Please design the cap that protects an encoder board on the back of a 25 mm square motor. Heights start at the motor's rear face.

It rests on three plastic tabs, flush with the motor's sides. They are 1.2 thick, 13.6 wide, and end at 4.7. A fourth tab, on +X, rises to 7 and carries nothing. In the corners, screw heads stand 2 high and should stay visible. The board is 22.3 square, with its underside at 6 and its top at 7, and is firmly screwed down. Screw heads on it reach 9. A cable plug enters on +X just above the board and needs an opening 13 wide and 4 high.

The cap must go on by hand as the last piece, and come off again for service without damage. It meets dust and the odd knock, no water. Quantity 1,500 a year.

Nothing but the cap's own spring should hold it, so it is moulded in PC-ABS with two hooks that snap under the board's edge. They catch by 0.5 and have 0.2 of play, and a ramp on each spreads the wall as the cap goes on.

Hooks inside a shell usually need slides in the mould. Here, slots through the rear edge let fixed blades form the hooks' upper faces. The same slots let a thin blade lever the hooks free.

The shell is 25 square, with 1.2 walls, 0.5° of draft, and its rear face at 13. That leaves 2.8 above the screw heads. Notches 16 wide let the rim sit on the tabs at 4.7, while the corners reach down to 3 and stop 1 above the motor's screws.

The window on +X is about 14 wide and reaches 11.2, so 4.2 stays open above the tab for the plug.

The part in CadQuery (millimetres):

```python
"""Encoder cover. Its rim rests on the base's tabs, and two hooks snap under the board."""

import cadquery as cq

EDGE_BREAK = 0.3
MOTOR_W = 25
ENCODER_L, SHELL, DRAFT, ROOT_R = 13, 1.2, 0.5, 0.4
CORNER_GAP_W, CORNER_GAP_L = 4.5, 3
TAB_H = 4.7
COVER_R, WINDOW_W = 2, 14
LID_W, LID_L, LID_STEP = 21, 1.5, 0.3  # the seam beside the cover's rear edge
HOOK_WINDOW_W, HOOK_OFFSET, HOOK_NOTCH = 5.4, 5.2, 2
HOOK_CATCH, HOOK_PLAY = 0.5, 0.2
BOARD_W = 22.3
BOARD_LEVEL = 6


def rounded_rect(width, height, radius):
    return cq.Sketch().rect(width, height).vertices().fillet(radius)


def cover_skin():
    skin = (
        cq.Workplane("XY", origin=(0, 0, CORNER_GAP_L))
        .placeSketch(rounded_rect(MOTOR_W, MOTOR_W, COVER_R))
        .extrude(ENCODER_L - CORNER_GAP_L, taper=DRAFT)
        .faces(">Z").edges().fillet(0.8)
    )
    seam = (
        cq.Workplane("XY", origin=(0, 0, ENCODER_L - LID_L))
        .pushPoints([(0, -MOTOR_W / 2), (0, MOTOR_W / 2)])
        .rect(LID_W, 2 * LID_STEP)
        .extrude(LID_L, taper=-DRAFT)
    )
    return skin.cut(seam)


COVER_INNER = MOTOR_W / 2 - SHELL
HOOK_TIP, HOOK_TOP = BOARD_W / 2 - HOOK_CATCH, BOARD_LEVEL - HOOK_PLAY


def hook_windows():
    """The openings in the rear edge through which the mould forms the hooks, and a blade levers them free."""
    low, high, half = ENCODER_L - HOOK_NOTCH, ENCODER_L - HOOK_NOTCH / 2, HOOK_WINDOW_W / 2
    y = COVER_INNER - SHELL / 2
    slot = (
        cq.Workplane("XY", origin=(HOOK_OFFSET, y, HOOK_TOP))
        .placeSketch(rounded_rect(HOOK_WINDOW_W, SHELL, ROOT_R))
        .extrude(ENCODER_L, taper=-DRAFT)
    )
    steps = [(SHELL - half, high), (SHELL - half, low), (-half, low), (-half, 2 * ENCODER_L)]
    outline = [(-x, z) for x, z in steps] + steps[::-1]
    notch = (
        cq.Workplane(cq.Plane(origin=(HOOK_OFFSET, y, 0), xDir=(-1, 0, 0), normal=(0, 1, 0)))
        .placeSketch(cq.Sketch().polygon([*outline, outline[0]]).vertices().fillet(ROOT_R))
        .extrude(3 * SHELL)
    )
    window = slot.union(notch).faces("<Z").edges().fillet(EDGE_BREAK)
    return window.union(window.rotate((0, 0, 0), (0, 0, 1), 180))


arm = MOTOR_W - 2 * CORNER_GAP_W
cavity = (
    cq.Workplane("XY", origin=(0, 0, CORNER_GAP_L))
    .placeSketch(rounded_rect(2 * COVER_INNER, 2 * COVER_INNER, COVER_R - SHELL))
    .extrude(ENCODER_L - CORNER_GAP_L - SHELL, taper=DRAFT)
    .faces(">Z").edges().fillet(SHELL / 2)
)
cover = cover_skin().cut(cavity)

# A notch for each tab
for plane in ("XZ", "YZ"):
    cover = cover.cut(
        cq.Workplane(plane)
        .placeSketch(rounded_rect(arm, 2 * TAB_H, ROOT_R))
        .extrude(MOTOR_W, both=True)
    )

# Window of the encoder's socket
window_h = ENCODER_L - 1.5 * SHELL - CORNER_GAP_L
window = (
    cq.Workplane("YZ", origin=(COVER_INNER - SHELL, 0, CORNER_GAP_L + window_h / 2))
    .placeSketch(
        cq.Sketch().trapezoid(WINDOW_W + 0.1, window_h, 90 - DRAFT).vertices(">Y").fillet(ROOT_R)
    )
    .extrude(3 * SHELL)
)
cover = cover.cut(window)

back, top = COVER_INNER + SHELL / 2, HOOK_TOP + ROOT_R
hook = (
    cq.Workplane("YZ", origin=(HOOK_OFFSET, 0, 0))
    .polyline([(COVER_INNER, TAB_H), (back, TAB_H), (back, top), (HOOK_TIP, top), (HOOK_TIP, HOOK_TOP - 0.2)])
    .close()
    .extrude(HOOK_WINDOW_W / 2 - ROOT_R, both=True)
)
cover = cover.union(hook).union(hook.rotate((0, 0, 0), (0, 0, 1), 180))

result = cover.cut(hook_windows())
```
